- Holds the end of a cable hose beside a robot's tool, on the tilting head. It must not turn with the tool.
- Datum: the wrist centre; x along the tool axis, y sideways, z up.
- Head: four M4 screws at y ±17, z ±26, on sleeves that end at x = 75.
- The turning tool flange, 50 mm in diameter, passes through up to x = 85. A turning hub follows, 52 mm in diameter up to x = 90 and 76 mm from there, and a scanner sweeps past from x = 311, its plugs from x = 290.
- Hose clamp: foot face at x = 276, two M6 at (y, z) = (−106, 179) and (−124, 153). The hose's centre line passes through (234, −115, 166) and runs down and outward, 34° from z.
- The head tilts ±120° about y between two cheeks. They lie beyond y = ±30, reach x = 60 in front, and are 56 to 63 mm high above and below the axis.
- The hose pulls with up to 180 N, also sideways.
- Foundry dust and mist; 200 a year.

The arm must get past a turning hub and reach a point well out to the side and above, so it is one plate with two bends: a ring on the head, a bar beside the tool and a tab for the clamp. A welded bracket would need a jig and could warp at the ring.

The ring's 52 mm bore clears the flange by 1 mm all round. The plate is 9.5 mm thick and ends at x = 84.5. That is 0.5 mm short of the hub's 52 mm end, and leaves room for the screw heads under its 76 mm part. The bar is 26 mm high where it leaves the ring. Much higher and it would touch the cheeks at full tilt, where only about 1 mm is left. It then climbs to the tab.

The bar joins the ring on 5 mm radii, as the ring is narrow there. The estimate is 290 MPa under a pull along the hose and 345 sideways, still to be tested. That calls for S355 in its cold-forming grade, which also bends on a radius of one thickness.

The model, in OpenSCAD:

```openscad
// Hose arm.

$fn = 96;
eps = 0.01;

CLEAR_4 = 4.5;
CLEAR_6 = 6.6;
CAP_FRONT = 70;
TILT_SCREWS = [17, 26];  // half the spacing in y and z
HOSE_END = [234, -115, 166];
HOSE_LEAN = 34;  // its mouth leans outward, so that the hose passes outside the cheeks
HOSE_FOOT = 42;
HOSE_ARM_T = 9.53;
HOSE_ARM_X = CAP_FRONT + 5;
HOSE_ARM_Y = -58;
HOSE_ARM_HALF = 13;  // on its sleeves it clears the cheeks at both ends of the tilt
HOSE_ARM_ROOT = 5;  // the radius on which its bar leaves the ring
CLAMP_FOOT_SCREWS = 31;  // bolt circle of the two screws
TAB_CORNER = 10;

x = HOSE_END[0];
y = HOSE_END[1];
z = HOSE_END[2];
t = HOSE_ARM_T;
half = HOSE_ARM_HALF;
tab = x + HOSE_FOOT;
knee = HOSE_ARM_X + 3 * t;
foot = z - 24;
top = z + 24;
tip = y - 24;
bend = HOSE_ARM_Y + 2 * t;

function unit(v) = v / norm(v);
function flat(p) = [p[0], p[1]];

// The arc of radius r at corner p, between the directions a and b.
function arc(p, a, b, r) =
    let (turn = atan2(cross(a, b), a * b),
         start = p - a * r * tan(abs(turn) / 2),
         centre = start + sign(turn) * r * [-a[1], a[0]],
         first = atan2(start[1] - centre[1], start[0] - centre[0]),
         steps = ceil(abs(turn) / 360 * $fn))
    [for (i = [0 : steps])
        centre + r * [cos(first + turn * i / steps), sin(first + turn * i / steps)]];

// A polygon through corners [u, v] or [u, v, radius].
module outline(points) {
    n = len(points);
    polygon([for (k = [0 : n - 1])
        let (p = flat(points[k]),
             a = unit(p - flat(points[(k + n - 1) % n])),
             b = unit(flat(points[(k + 1) % n]) - p))
        each len(points[k]) > 2 ? arc(p, a, b, points[k][2]) : [p]]);
}

// Extrudes a (y, z) profile along x.
module prism_x(level, length) {
    translate([level, 0, 0])
        rotate([90, 0, 90])
            linear_extrude(length)
                children();
}

// A hole along x through the sheet that starts at x = 0.
module bore(d) {
    translate([-eps, 0, 0])
        rotate([0, 90, 0])
            cylinder(d = d, h = t + 2 * eps);
}

// Sheet with square bends, with an inner radius of t.
module sheet() {
    translate([0, 0, -half])
        linear_extrude(top + half)
            outline([
                [HOSE_ARM_X, 27],
                [HOSE_ARM_X, HOSE_ARM_Y, 2 * t],
                [tab, HOSE_ARM_Y, t],
                [tab, tip],
                [tab + t, tip],
                [tab + t, HOSE_ARM_Y + t, 2 * t],
                [HOSE_ARM_X + t, HOSE_ARM_Y + t, t],
                [HOSE_ARM_X + t, 27]
            ]);
}

module side() {
    translate([0, 40, 0])
        rotate([90, 0, 0])
            linear_extrude(200)
                outline([
                    [60, -half],
                    [knee + 22, -half, 14],
                    [tab - 2 * t - 14, foot, 8],
                    [300, foot],
                    [300, top],
                    [tab - 2 * t - 20, top, 10],
                    [knee + 6, half, 8],
                    [60, half]
                ]);
}

module head() {
    prism_x(HOSE_ARM_X, t)
        outline([
            [29, -half], [29, half],
            [24, 32, 6], [-24, 32, 6],
            [-29, half, HOSE_ARM_ROOT], [bend, half],
            [bend, -half], [-29, -half, HOSE_ARM_ROOT],
            [-24, -32, 6], [24, -32, 6]
        ]);
}

// What a fillet of radius r takes from a corner at the origin.
module corner_waste(r) {
    difference() {
        translate([-eps, -eps])
            square(r + eps);
        translate([r, r])
            circle(r);
    }
}

// a ring on the head, a bar beside the hub, and a tab for the clamp
difference() {
    union() {
        intersection() {
            sheet();
            side();
        }
        head();
    }

    // rounded corners of the tab
    for (edge = [[foot, 0], [top, 1]])
        translate([0, tip, edge[0]])
            mirror([0, 0, edge[1]])
                prism_x(tab - eps, t + 2 * eps)
                    corner_waste(TAB_CORNER);

    translate([HOSE_ARM_X, 0, 0]) {
        bore(52);
        for (u = [-1, 1], v = [-1, 1])
            translate([0, u * TILT_SCREWS[0], v * TILT_SCREWS[1]])
                bore(CLEAR_4);
    }

    translate([tab, y, z])
        rotate([-HOSE_LEAN, 0, 0])
            for (s = [-1, 1])
                translate([0, 0, s * CLAMP_FOOT_SCREWS / 2])
                    bore(CLEAR_6);
}
```
